This is the last gear of the drive that rolls a robot's forearm, and the forearm's cables leave through its centre. It bolts to the end of a hollow shaft: 120 outside, 80 bore, ten M8 threads on a 100 circle and an 8 mm dowel on the same circle. A 2.8 chamfer round its end holds an O-ring of 2 mm cord. With the shaft bearing's back face as zero, a 0.5 shim lies on it and the shaft ends at 8. The driving pinion has module 3, 16 teeth, 20° and a shift of +0.3, runs 147 off centre and meshes from 2 to 30. The gear case's cover holds a lip seal for a 125 shaft at 72 to 84 and has its outer face at 90. Peak torque is 1.8 kN m, reversing, with 0.02 of backlash allowed; oil outside, dry cables inside. The shop has no gear grinder. One goes into each of 400 robots a year.

At 147 mm from a 16-tooth pinion of module 3, the wheel has 82 teeth, and its shift of -0.3 cancels the pinion's. The peak tooth force is 1,800 / 0.123 = 14.6 kN. I use 16MnCr5, turned, hobbed and case-hardened, with the flanks ground by a gear shop. Hardening moves the turned faces by some hundredths, so the recess, its floor, the front face and the seal's track are ground after it too, and the flanks are ground true to the recess. The dowel hole moves too: it is drilled under size, masked against carburising, and reamed with carbide after hardening, true to the recess.

One piece does three jobs. Its front face, 136 across, presses on the shim and so sets the bearing's preload. A 120 recess centres it on the shaft, where ten screws clamp through a 16 mm web and a reamed hole takes the dowel. The recess's square corner closes on the O-ring, which keeps the oil from the screw holes and the cables. A 125 sleeve then runs back to 89, just inside the cover's face, and gives the lip seal its track.

The sleeve's bore is 115, which leaves a 5 mm wall. It carries only the seal, and the wide bore lets the screw heads in and the cables out.

The cover brings the seal on lip first. A plain 0.5 chamfer would come down only to 124, and the lip could catch there and fold or tear. So the sleeve ends in a smooth 30° lead-in from 125 down to 119.5, 4.8 long: it starts at 84.2, behind the lip, and leaves 2.25 of wall at the tip. It is polished after the track is ground, and its edges are rounded.

The model, in build123d:

```python
"""Roll output wheel."""

import math
from dataclasses import dataclass, replace
from build123d import *

SHOULDER = (-320, 680)  # axis 2 in the frame: x, z
LOWER_ARM, ELBOW_OFFSET, FOREARM, WRIST = 975, 200, 887, 200
POSE = {1: 0, 2: 50.5, 3: 0.5, 4: -6, 5: 1, 6: 0}
PILOT_PLAY = 0.04  # on the diameter of the recess, over the shaft's nominal 120
SEAT_GRIPS = {47: 0.025, 52: 0.035, 72: 0.035, 125: 0.05, 165: 0.03, 190: 0.03}  # off the bore for an outer ring: N7 in aluminium, M7 in iron
SHIM = 0.5  # nominal; each is picked for the preload of its pair of taper bearings
LEAD = 0.5  # lead-in chamfer
RAMP = (3, 20)  # lead-in for an O-ring: length, angle
METRIC = {3: (0.5, 3.4, 5.5, 2.5, 6.5), 4: (0.7, 4.5, 7, 3, 8), 5: (0.8, 5.5, 8.5, 4, 10), 6: (1, 6.6, 10, 5, 11), 8: (1.25, 9, 13, 6, 15),
          10: (1.5, 11, 16, 8, 18), 12: (1.75, 13.5, 18, 10, 20), 16: (2, 17.5, 24, 14, 26), 24: (3, 26, 36, 19, 46)}
TUBE_AT = (0, ELBOW_OFFSET)  # y, z
MOTOR4_SEAT = 148
CASE_BACK = 274
MOTOR4_AT = (-260, 160)
CUT = Mode.SUBTRACT


def spot(axis, level, u=0.0, v=0.0):
    """The point at that level along an axis; u and v are the two other coordinates, in the order x, y, z."""
    return Vector({"X": (level, u, v), "Y": (u, level, v), "Z": (u, v, level)}[axis])


def polar(r, angle, centre=(0, 0)):
    return centre[0] + r * math.cos(math.radians(angle)), centre[1] + r * math.sin(math.radians(angle))


def circle_of(d, count, start=None):
    return tuple(polar(d / 2, (180 / count if start is None else start) + 360 * k / count) for k in range(count))


def corners_of(u, v):
    return (u, v), (-u, v), (-u, -v), (u, -v)


def oblong(u0, u1, v0, v1, r=0):
    return [(u0, v0, r), (u1, v0, r), (u1, v1, r), (u0, v1, r)]


def quartered(corners):
    """An outline from its first quarter."""
    return [(*tuple(Vector(c[0], c[1]).rotate(Axis.Z, 90 * k))[:2], *c[2:]) for k in range(4) for c in corners]


def disc(d, centre=(0, 0)):
    return Face(Wire.make_circle(d / 2, Plane(origin=(*centre, 0))))


def discs(*circles):
    """One face from overlapping circles (d, centre)."""
    first, *rest = [disc(*c) for c in circles]
    return first.fuse(*rest).clean().face()


def revolved(profile, axis="Z", centre=(0, 0)):
    """The half section (r, level), revolved about an axis."""
    section = Face(Wire.make_polygon([spot(axis, level, centre[0], centre[1] - r) for r, level in profile]))
    return Solid.revolve(section, 360, Axis(spot(axis, 0, *centre), spot(axis, 1)))


def stepped(start, *steps):
    """One side of a half section from its steps (diameter, up to level)."""
    side = []
    for d, end in steps:
        side += [(d / 2, start), (d / 2, end)]
        start = end
    return side


def section(outside, inside=None, edge=LEAD):
    """A closed half section from its outer and inner side, both rising, with its square outer edges chamfered."""
    p = [Vector(*q) for q in outside + (inside or [(0, outside[0][1]), (0, outside[-1][1])])[::-1]]
    closed = []
    for before, here, after in zip(p[-1:] + p, p, p[1:] + p[:1]):
        a, b = here - before, after - here
        square = edge and here.X > 0 and a.normalized().cross(b.normalized()).Z > 0.999 and min(a.length, b.length) > 2.2 * edge
        closed += [here - a.normalized() * edge, here + b.normalized() * edge] if square else [here]
    return [(round(q.X, 3), round(q.Y, 3)) for q in closed]


@dataclass(frozen=True)
class Seat:
    """A flat face: the way it looks ("+Z", "-Y"), its level on that axis, and its middle."""
    way: str
    level: float
    centre: tuple = (0, 0)

    @property
    def sign(self):
        return 1 if self.way[0] == "+" else -1

    @property
    def out(self):
        return spot(self.way[1], self.sign)

    def point(self, u=0.0, v=0.0, above=0.0):
        return spot(self.way[1], self.level + self.sign * above, self.centre[0] + u, self.centre[1] + v)

    def place(self, u=0.0, v=0.0, above=0.0):
        return Plane(self.point(u, v, above), x_dir=spot(self.way[1], 0, 1, 0), z_dir=self.out).location

    def raised(self, by):
        return replace(self, level=self.level + self.sign * by)

    def flipped(self):
        return replace(self, way="+-"[self.sign > 0] + self.way[1])


FLAT = Seat("+Z", 0)


@dataclass(frozen=True)
class Holes:
    """Holes in a seat. kind: drill, ream or tap; sink: diameter and depth of a counterbore; proud: how far metal may stand above the seat."""
    seat: Seat
    points: tuple
    d: float
    depth: float
    kind: str = "drill"
    through: bool = True
    sink: tuple = ()
    proud: float = 0
    fine: float = 0

    @property
    def pitch(self):
        return self.fine or METRIC[self.d][0]

    @property
    def drill_d(self):
        return round(self.d - (self.pitch - 0.01 if self.kind == "tap" else (0.2 if self.d <= 13 else 0.5) * (self.kind == "ream")), 1)

    @property
    def drill_depth(self):
        return self.depth + (0 if self.through else 3 * self.pitch if self.kind == "tap" else 0.6 * (self.kind == "ream"))

    def tools(self):
        r, tip = self.drill_d / 2, -self.drill_depth
        full = -self.depth if self.kind == "tap" else tip
        side = stepped(self.proud, *([(self.sink[0], -self.sink[1])] if self.sink else []), (self.d, full))
        end = [(0, tip)] if self.through else [(r, full), (r, tip), (0, tip - 0.6 * r * (self.drill_d <= 25))]
        tool = revolved(list(dict.fromkeys([(0, self.proud), *side, *end])))
        return [tool.moved(self.seat.place(*p)) for p in self.points]


@dataclass(frozen=True)
class Bore:
    """A stepped bore in a seat, with a lead-in at each step: (diameter, depth), widest first.
    fine: which step is a close fit; ramp: an O-ring is pushed into that step; groove: diameter, depth of its near and its far flank."""
    seat: Seat
    steps: tuple
    lead: float = LEAD
    fine: int = None
    ramp: bool = False
    groove: tuple = ()

    def tools(self):
        side, top = [(0, 0)], 0
        for k, (d, depth) in enumerate(self.steps):
            long, angle = RAMP if self.ramp and k == self.fine else (self.lead, 45)
            side += [(d / 2 + long * math.tan(math.radians(angle)), -top), (d / 2, -top - long), (d / 2, -depth)]
            top = depth
        if self.groove:
            d, near, far = self.groove
            side[3:3] = [(side[2][0], -near), (d / 2, -near), (d / 2, -far), (side[2][0], -far)]
        return [revolved(list(dict.fromkeys([*side, (0, -top)]))).moved(self.seat.place())]


@dataclass(frozen=True)
class Bolts:
    """A pattern of socket screws. Its seat is the joint face, looking toward the heads; grip lies between that face and the heads."""
    points: tuple
    size: int
    length: int
    grip: float

    def tapped(self, seat, through=0):
        return Holes(seat, self.points, self.size, through or math.ceil(self.length - self.grip + 2 * METRIC[self.size][0]), "tap", bool(through))

    def clear(self, seat, thickness=0, proud=0):
        thickness = thickness or self.grip
        sink = (METRIC[self.size][4], thickness - self.grip) if thickness > self.grip or proud else ()
        return Holes(seat.raised(thickness), self.points, METRIC[self.size][1], thickness, sink=sink, proud=proud)


def machine(*features):
    """Takes bores, holes and marks out of the part that is being built."""
    for feature in features:
        add(feature.tools(), mode=CUT)


@dataclass(frozen=True)
class Gear:
    """Involute spur teeth, 20 degrees."""
    module: float
    teeth: int
    shift: float = 0
    backlash: float = 0.06

    @property
    def r(self):
        return self.module * self.teeth / 2

    @property
    def tip(self):
        return round(2 * (self.r + self.module * (1 + self.shift)), 2)

    def face(self):
        angle = math.radians(20)
        base, root = self.r * math.cos(angle), self.r - self.module * (1.25 - self.shift)
        involute = lambda a: math.tan(a) - a
        thick = (self.module * (math.pi / 2 + 2 * self.shift * math.tan(angle)) - self.backlash) / (2 * self.r) + involute(angle)
        half = lambda r: math.degrees(thick - involute(math.acos(min(base / r, 1))))
        low, high, pitch = max(base, root), self.tip / 2, 360 / self.teeth
        edges = []
        for k in range(self.teeth):
            on = lambda r, side, tooth=k: polar(r, tooth * pitch + side * half(r))
            edges += [Edge.make_three_point_arc(*[on(r, side) for r in (low, (low + high) / 2, high)]) for side in (-1, 1)]
            edges += [Edge.make_line(on(root, side), on(low, side)) for side in (-1, 1) if low > root]
            edges += [Edge.make_line(on(high, -1), on(high, 1)), Edge.make_line(on(root, 1), on(root, -1, k + 1))]
        return Face(Wire(edges))


BALL_BEARINGS = {"623": (3, 10, 4), "6001": (12, 28, 8), "6203": (17, 40, 12), "6205": (25, 52, 15), "6207": (35, 72, 17), "61818": (90, 115, 13)}
TAPER_BEARINGS = {"30204": (20, 47, 15.25), "32918": (90, 125, 23), "32924": (120, 165, 29), "32928": (140, 190, 32)}
BEARINGS = BALL_BEARINGS | TAPER_BEARINGS
SHIELD_THICK = 8
MOTOR_SPIGOT = 4


def bearing_seat(name):
    """Diameter and depth of the bore that an outer ring is pressed into."""
    _, outside, width = BEARINGS[name]
    return outside - SEAT_GRIPS[outside], width


@dataclass(frozen=True)
class Key:
    """DIN 6885 A, on a shaft of diameter d."""
    name: str
    d: float
    width: float
    height: float
    length: float
    depth: float  # in the shaft


KEYS = {key.d: key for key in (Key("Key 5", 16, 5, 5, 14, 3), Key("Key 8", 24, 8, 7, 14, 4), Key("Key 10", 32, 10, 8, 18, 5))}


@dataclass(frozen=True)
class Motor:
    """A servo motor along z, its flange face on z = 0 and its shaft toward -z."""
    name: str
    size: float
    flat: float
    flute: tuple  # corner of the flute on the diagonal, its radius
    plate: float
    pilot: tuple  # diameter, height
    body: float  # where the rear shield ends
    cap: float
    stator: tuple  # outside, bore, start, stack length, end winding
    shrink: float  # off the housing's bore; the stator stays gripped up to 125 C
    shaft: tuple  # under the magnets, at the rear shoulder
    nose: tuple  # diameter and length of a keyed end; without one, the shaft ends in a pinion
    brake_key: Key
    bearings: tuple
    brake: tuple  # diameter, length, screw circle, screw
    tie: tuple  # u, v, screw
    mount: Bolts
    torque: float  # rated, N m; three times that for seconds
    grams: tuple  # stator, rotor
    pads: tuple = ()  # across the cooling pads, their width

    @property
    def long_name(self):
        return "Shoulder" if self.pads else self.name

    @property
    def shaft_name(self):
        return f"{'Wrist' if self.name == 'Small' and self.nose else self.long_name} motor shaft"

    @property
    def nose_root(self):
        return -self.pilot[1] - 2

    @property
    def nose_key_at(self):
        return (self.nose_root - self.nose[1]) / 2

    @property
    def brake_key_at(self):
        return self.body + 3 + self.brake_key.length / 2

    @property
    def plate_outline(self):
        return oblong(-self.size / 2, self.size / 2, -self.size / 2, self.size / 2, self.size / 2 - self.mount.points[0][0])

    @property
    def fluted(self):
        return quartered([(self.size / 2, self.flat / 2, 3), (self.flute[0], *self.flute), (self.flat / 2, self.size / 2, 3)])

    @property
    def profile(self):
        far, half = (v / 2 for v in self.pads or (0, 0))
        return quartered([(far, half, 2), (half + 17, half, 8), (half, half + 17, 8), (half, far, 2)]) if self.pads else self.fluted

    @property
    def front(self):
        return BEARINGS[self.bearings[0]]

    @property
    def rear(self):
        return BEARINGS[self.bearings[1]]

    @property
    def front_at(self):
        return self.plate + MOTOR_SPIGOT - self.front[2]

    @property
    def rear_at(self):
        return self.body - 6 - self.rear[2]

    @property
    def brake_pilot(self):
        return self.rear[1] - 9

    @property
    def stator_stop(self):
        return self.stator[2] + self.stator[3]

    @property
    def ring_d(self):
        return self.pilot[0] + 14

    @property
    def tie_points(self):
        return tuple(quartered([self.tie[:2]]))

    @property
    def flange_screws(self):
        return Bolts(self.tie_points, self.tie[2], 5 * round((self.plate + self.tie[2] - 1) / 5), self.plate - self.tie[2] - 1)

    @property
    def cap_screws(self):
        """They clamp cap and shield to the housing."""
        return Bolts(self.tie_points, self.tie[2], 10 * round((self.cap + 6) / 10), self.cap - 4)

    @property
    def lead_hole(self):
        """In the shield, beside the brake."""
        return Holes(FLAT, (polar((self.brake[0] + self.stator[0]) / 4 - 1, -120),), (self.stator[0] - self.brake[0]) // 3, SHIELD_THICK + MOTOR_SPIGOT)

    @property
    def brake_screws(self):
        return Bolts(circle_of(self.brake[2], 3), self.brake[3], self.brake[1] + 7, self.brake[1])

    @property
    def socket_seat(self):
        return Seat("+X", self.size / 2 - 2, (0, self.cap - 20))

    @property
    def socket(self):
        """Thread, body diameter and outlet height of the angled socket."""
        return (20, 26, 36) if self.size > 150 else (16, 20, 20)


SMALL = Motor("Small", 122, 76, (41, 8), 18, (50, 5), 150, 55, (104, 63, 40, 75, 14), 0.13, (31, 23), (), KEYS[16], ("6205", "6203"), (88, 28, 78, 4), (54, 28, 4),
              Bolts(corners_of(48, 48), 8, 30, 18), 8, (3300, 1100))
DOWELS = {6: 16, 8: 16, 10: 24, 12: 24}  # diameter: length


def dowel_holes(seat, d, *points, through=0):
    return Holes(seat, points, d, through or DOWELS[d] / 2 + 1, "ream", bool(through))


FAST_MESH, SLOW_MESH = 0.02, 0.01  # off each gear's tooth
MOTOR_PINION, FIRST_PINION, SECOND_PINION = PINIONS = Gear(1.5, 14, 0.3, FAST_MESH), Gear(2, 16, 0.3, SLOW_MESH), Gear(3, 16, 0.3, SLOW_MESH)
MOTOR_WALL = 36
SECOND_PINION_SPAN = (2, 30)


@dataclass(frozen=True)
class Train:
    """Three spur stages on the floor of a gear case; the places of its four shafts."""
    floor: Seat
    motor: tuple
    first: tuple
    second: tuple
    out: tuple
    wheels: tuple

    @property
    def ratio(self):
        return math.prod(w.teeth / p.teeth for w, p in zip(self.wheels, PINIONS))

    def room(self):
        return discs((SMALL.pilot[0] + 8, self.motor), *[(w.tip + 7, at) for w, at in zip(self.wheels, (self.first, self.second, self.out))])

    def bearing_bores(self, seat):
        return [Bore(replace(seat, centre=at), (bearing_seat("30204"),), fine=0) for at in (self.first, self.second)]


def knee(a, from_a, b, from_b):
    """The point at these distances from a and b, to the left of the way from a to b."""
    span = math.dist(a, b)
    return polar(from_a, math.degrees(math.atan2(b[1] - a[1], b[0] - a[0]) + math.acos((from_a ** 2 + span ** 2 - from_b ** 2) / (2 * from_a * span))), a)


ROLL_WHEELS, TILT_WHEELS = (tuple(replace(p, teeth=count, shift=-p.shift) for p, count in zip(PINIONS, teeth)) for teeth in ((70, 72, 82), (84, 90, 66)))
ROLL_SPANS, TILT_SPANS = ([w.r + p.r for w, p in zip(wheels, PINIONS)] for wheels in (ROLL_WHEELS, TILT_WHEELS))
ROLL_SECOND = polar(ROLL_SPANS[2], 176, TUBE_AT)
TRAIN4 = Train(Seat("+X", MOTOR4_SEAT + MOTOR_WALL), MOTOR4_AT, knee(ROLL_SECOND, ROLL_SPANS[1], MOTOR4_AT, ROLL_SPANS[0]), ROLL_SECOND, TUBE_AT, ROLL_WHEELS)


def turned(profile, *features):
    with BuildPart() as piece:
        with BuildSketch(Plane.XZ):
            Polygon(*profile, align=None)
        revolve(axis=Axis.Z)
        machine(*features)
    return piece.part


def cut_teeth(gear, span):
    extrude(Plane.XY.offset(span[0]) * (disc(gear.tip + 2) - gear.face()), span[1] - span[0], dir=(0, 0, 1), mode=CUT)


TUBE_END = 8
TUBE_BORE = 80
TUBE_REAR_SCREWS = Bolts(circle_of(100, 10), 8, 30, 16)
TUBE_REAR_DOWEL = (50, 0)
ROLL_HUB_END = CASE_BACK - TRAIN4.floor.level - 1
LIP_LEAD = (119.5, 4.8)  # lead-in for the seal's lip, at 30 degrees: diameter at the tip, length; polished, edges rounded
ROLL_WHEEL_SECTION = section(stepped(SHIM, (136, SECOND_PINION_SPAN[0]), (ROLL_WHEELS[2].tip, SECOND_PINION_SPAN[1]), (125, ROLL_HUB_END - LIP_LEAD[1])) + [(LIP_LEAD[0] / 2, ROLL_HUB_END)],
                             stepped(SHIM, (BEARINGS["32924"][0] + PILOT_PLAY, TUBE_END), (TUBE_BORE, TUBE_END + TUBE_REAR_SCREWS.grip), (115, ROLL_HUB_END)))
ROLL_WHEEL_HOLES = [replace(TUBE_REAR_SCREWS.clear(Seat("+Z", TUBE_END)), seat=Seat("-Z", TUBE_END)), dowel_holes(Seat("-Z", TUBE_END), 8, TUBE_REAR_DOWEL, through=TUBE_REAR_SCREWS.grip)]


def through(thickness, points, d, kind="drill", **more):
    return Holes(Seat("+Z", thickness), tuple(points), d, thickness, kind, **more)


BASE = Pos()
FRAME = Rot(0, 0, POSE[1])
LOWER = FRAME * Pos(SHOULDER[0], 0, SHOULDER[1]) * Rot(0, -POSE[2], 0)
ELBOW = LOWER * Pos(0, 0, LOWER_ARM) * Rot(0, -POSE[3], 0)
FORK = ELBOW * Pos(-FOREARM, 0, ELBOW_OFFSET) * Rot(-POSE[4], 0, 0)
TILT = FORK * Rot(0, -POSE[5], 0)
HEAD = TILT * Pos(-WRIST, 0, 0) * Rot(-POSE[6], 0, 0)
LINKS = {"base": BASE, "frame": FRAME, "lower arm": LOWER, "elbow": ELBOW, "fork": FORK, "tilt": TILT, "flange": HEAD, "slide": HEAD}


def on(body, *points, frame=Pos()):
    return [(body, (LINKS[body] * frame * Pos(*p)).position) for p in points]


with BuildPart() as wheel:
    add(turned(ROLL_WHEEL_SECTION, *ROLL_WHEEL_HOLES))
    cut_teeth(ROLL_WHEELS[2], SECOND_PINION_SPAN)

result = wheel.part
```
